A cooker hood's body hangs from the front wall of its blower box by this one part, which carries about 260 N downwards when someone leans on the canopy. Measured from the centre of the body's underside, the body's 1 mm top is an arch of 597 mm inside radius whose inner face is 47 mm up at the crown, with a 276.4 x 1.4 mm slot across it just behind the box's front wall; that wall has clearance holes for 3.5 mm tapping screws 60 mm up, at the centre and 125 mm either side, while the grease filter below can rise to 9.8 mm. Air from the front of the filter has to pass through it, and it also holds two snap-in connectors, for openings of 14.8 x 10.6 mm and 10.6 x 10.6 mm, centred 38 and 56 mm to the right and 30 mm up; 30,000 a year, in greasy air.

Hanging load, air and two connectors share one flat blank of 1 mm DC01 steel. It is pierced from coil and powder coated with the body.

- A tab 276 mm wide rises through the slot to 70 mm and takes the three screws in 2.6 mm pilots.
- Below the arch the part widens to 380 mm. That puts 52 mm of wing under the top at each side, so the body bears on the wings and the tacks only locate it.
- With 130 N spread along a wing, the moment at the tab's edge is 130 × 26 = 3,400 N mm. The section there is 1 x 18 mm, so the stress is about 63 MPa, low for this steel.
- The wings end 13 mm up, 3.2 mm above the filter at its highest.
- Between them a 230 mm wide passage is open for the air. A 44 mm panel hangs into it, down to 19 mm, and holds both connectors.

The model, in CadQuery:

```python
"""Cross member. The origin is on the body's underside, at the middle of its rear edge, 200 mm behind the centre; the front is towards -Y and z is up."""

import cadquery as cq

SHEET = 0.8
TOP_T = 1
PILOT = 2.6
BODY_D = 400
CROWN = 48
GLASS_R = 600
GLASS_GAP = 2
ARCH_R = GLASS_R - GLASS_GAP
BOX_D = 234
CROSS_W, CROSS_LOW, CROSS_Y, CROSS_SCREW_XS, CROSS_SCREW_Z = 380, 13, SHEET - BOX_D, (-125, 0, 125), 60
CROSS_TAB, PASSAGE_W, PANEL_X, PANEL_W, PANEL_LOW = 276, 230, 46, 44, 19
MOTOR_PLUG_X = PANEL_X - 8
SUPPLY_PLUG_X = PANEL_X + 10
PORT_Z = 30
POLE_PITCH = 4.2
MOTOR_POLES = (3, 2)
SUPPLY_POLES = (2, 2)

ON_BASE = (True, True, False)


def barrel(radius, y0, y1):
    """A cylinder about the axis of the arch."""
    return cq.Workplane("XZ", origin=(0, y0, CROWN - ARCH_R)).circle(radius).extrude(y0 - y1)


def housing(poles, more):
    """Width and height of a connector's nose, and so much more."""
    return [n * POLE_PITCH + more for n in poles]


# It rises through the body top and hangs the body from the blower box's front. Air from the front of the filter passes between its wings
roof = barrel(ARCH_R - TOP_T, 0, -BODY_D)
# a panel hangs into the passage and holds the two connectors
panel = cq.Workplane(origin=(PANEL_X, CROSS_Y, PANEL_LOW)).box(PANEL_W, 10, CROWN, centered=ON_BASE)
passage = (
    cq.Workplane(origin=(0, CROSS_Y, 0))
    .box(PASSAGE_W, 10, CROWN, centered=ON_BASE)
    .cut(panel)
    .intersect(roof)
    .edges("|Y")
    .fillet(8)
)
tab = (
    cq.Workplane("XZ", origin=(0, CROSS_Y, CROSS_SCREW_Z + 10 - CROWN / 2))
    .rect(CROSS_TAB, CROWN)
    .extrude(-TOP_T)
    .edges("|Y")
    .fillet(5)
)
member = (
    cq.Workplane(origin=(0, CROSS_Y, CROSS_LOW))
    .box(CROSS_W, TOP_T, CROWN, centered=(True, False, False))
    .intersect(roof)
    .union(tab)
    .cut(passage)
)
# inner corners of the wings
member = (
    member.edges("|Y and <Z")
    .filter(lambda e: abs(e.Center().x) < CROSS_W / 2 - 1)
    .fillet(4)
)

screws = (
    cq.Workplane("XZ", origin=(0, CROSS_Y, CROSS_SCREW_Z))
    .pushPoints([(x, 0) for x in CROSS_SCREW_XS])
    .circle(PILOT / 2)
    .extrude(4, both=True)
)
member = member.cut(screws)
for x, poles in ((MOTOR_PLUG_X, MOTOR_POLES), (SUPPLY_PLUG_X, SUPPLY_POLES)):
    port = cq.Workplane("XZ", origin=(x, CROSS_Y, PORT_Z)).rect(*housing(poles, 2.2)).extrude(2, both=True)
    member = member.cut(port)

result = member
```
